Between a robot's shoulder servo and its flat arm sits this part, which turns with the arm through 180 degrees. The datum is on the shoulder axis, 0.7 mm outside the torso's wall: x outward, y up and z forward as the arm hangs. The servo's fixed tower, 11.8 mm across, reaches x 2.2. Its single-armed horn points down, with its outer face at x 7.2, a 7 mm hub and an arm 1.5 mm thick, which tapers from 6 mm wide at the axis to a round 4 mm tip centred 11.5 mm from it. The robot's arm is 12 mm thick in z; its inner edge lies at x 7.2 from y 4.5 to -11.5, and a 1.6 mm hole runs through it along z at (11.8, -6). The turning head passes 14.5 mm above the axis. The servo can stall at 0.18 N m. Build 150 a year, for indoor use.

The servo's torque has to pass from a thin horn into a flat arm. I use a 7.2 mm hub with two cheeks that hold the arm between them. It is a PLA print that stands on its hub, with the cheeks growing upward.

The hub is hollow round the servo's tower, with 0.3 mm to turn. The horn lies in a recess 1.6 mm deep in the outer face, and the arm closes it in. At stall the horn's arm presses with about 0.18 N m / 11.5 mm = 16 N.

The slot is 12.2 mm wide and each cheek 3.4 mm thick. That leaves 1.6 mm under the sunk head of the arm's screw, which goes in from behind.

Square lower corners would swing at a radius of 14.9 mm and hit the head. A 1.6 mm bevel brings them to just under 14 mm.

CAD program (OpenSCAD, mm):

```openscad
// Left shoulder.

$fn = 96;

SLIP = 0.2;
RUN = 0.3;
CLEAR_D = 2.4;
SINK_D = 4.8;  // counterbore for a 2 mm pan head
SINK = 1.8;
SERVO_W = 12.2;
SERVO_H = 32.5;
TOWER_H = 28.5;
TOWER_D = 11.8;
HORN_D = 7;
HORN_T = 1.5;
HORN_WEB = 1;
HORN_REACH = 11.5;
HORN_TIP_D = 4;
HORN_TOP = SERVO_H + HORN_WEB;
HORN_PLAY = 0.1;
TORSO_W = 64;
SHOULDER_SERVO_X = SERVO_W / 2 + RUN;
HUB_X = TORSO_W / 2 + 0.7;
HUB_T = SHOULDER_SERVO_X + HORN_TOP - HUB_X;
CAP_L = 16.6;
CAP_FLAT = 2.6;
CAP_UP = 7.5;
CAP_DOWN = 11.5;
CAP_DROP = 8;
CAP_W = 19;
CAP_ROUND = 1.5;
CAP_EDGE = 0.5;
CAP_HEEL = 1.6;
ARM_T = 12;
ARM_SCREW = [11.8, -6];

tower = SHOULDER_SERVO_X + TOWER_H + RUN - HUB_X;
tower_r = TOWER_D / 2 + RUN;
horn_r = HORN_D / 2 + HORN_PLAY;
eps = 0.01;

function arc(c, r, from, to, steps = 24) =
    [for (i = [0:steps]) let (a = from + (to - from) * i / steps) c + r * [cos(a), sin(a)]];

// The cap's side view, drawn in by inset on all sides but the one at x = 0
module cap_outline(inset = 0) {
    slope = atan2(CAP_DROP, CAP_L - CAP_FLAT);
    r = CAP_ROUND - inset;
    x = CAP_L - CAP_ROUND;
    low = [x, CAP_ROUND - CAP_DOWN];
    high = [x, CAP_UP - CAP_DROP - CAP_ROUND * (1 - sin(slope)) / cos(slope)];
    polygon(concat(
        [[0, inset - CAP_DOWN]],
        arc(low, r, -90, 0),
        arc(high, r, 0, 90 - slope),
        [[CAP_FLAT - inset * tan(slope / 2), CAP_UP - inset], [0, CAP_UP - inset]]
    ));
}

module cap() {
    hull() {
        linear_extrude(CAP_W - 2 * CAP_EDGE, center = true) cap_outline();
        linear_extrude(CAP_W, center = true) cap_outline(CAP_EDGE);
    }
}

module bore(d, depth) {
    translate([ARM_SCREW[0], ARM_SCREW[1], -CAP_W / 2 - eps])
        cylinder(d = d, h = depth + eps);
}

module horn_outline(play = 0) {
    root = HORN_D / 2 - 0.5 + play;
    tip = HORN_TIP_D / 2 + play;
    circle(HORN_D / 2 + play);
    polygon([[0, -root], [HORN_REACH, -tip], [HORN_REACH, tip], [0, root]]);
    translate([HORN_REACH, 0]) circle(tip);
}

difference() {
    cap();

    // The corners toward the hand are bevelled, to pass under the turned head
    for (side = [0, 1])
        mirror([0, 0, side])
            translate([-1, -CAP_DOWN, CAP_W / 2])
                rotate([90, 0, 90])
                    linear_extrude(CAP_L + 2)
                        polygon([[-1, -CAP_HEEL - 1], [CAP_HEEL + 1, 1], [-1, 1]]);

    translate([HUB_T, -CAP_DOWN - 1, -(ARM_T + SLIP) / 2])
        cube([CAP_L - HUB_T + 1, CAP_DOWN + CAP_UP + 2, ARM_T + SLIP]);

    // Room for the servo's tower, and the horn's recess, which the arm closes
    rotate([0, 90, 0])
        rotate_extrude()
            polygon([
                [0, -eps], [0, HUB_T + eps], [horn_r, HUB_T + eps],
                [horn_r, tower + tower_r - horn_r], [tower_r, tower], [tower_r, -eps]
            ]);
    translate([HUB_T - HORN_T - HORN_PLAY, 0, 0])
        rotate([90, 0, 90])
            rotate(180)
                linear_extrude(HORN_T + HORN_PLAY + eps)
                    horn_outline(HORN_PLAY);

    // The arm's screw goes in through the rear cheek
    bore(CLEAR_D, CAP_W / 2);
    bore(SINK_D, SINK);
}
```
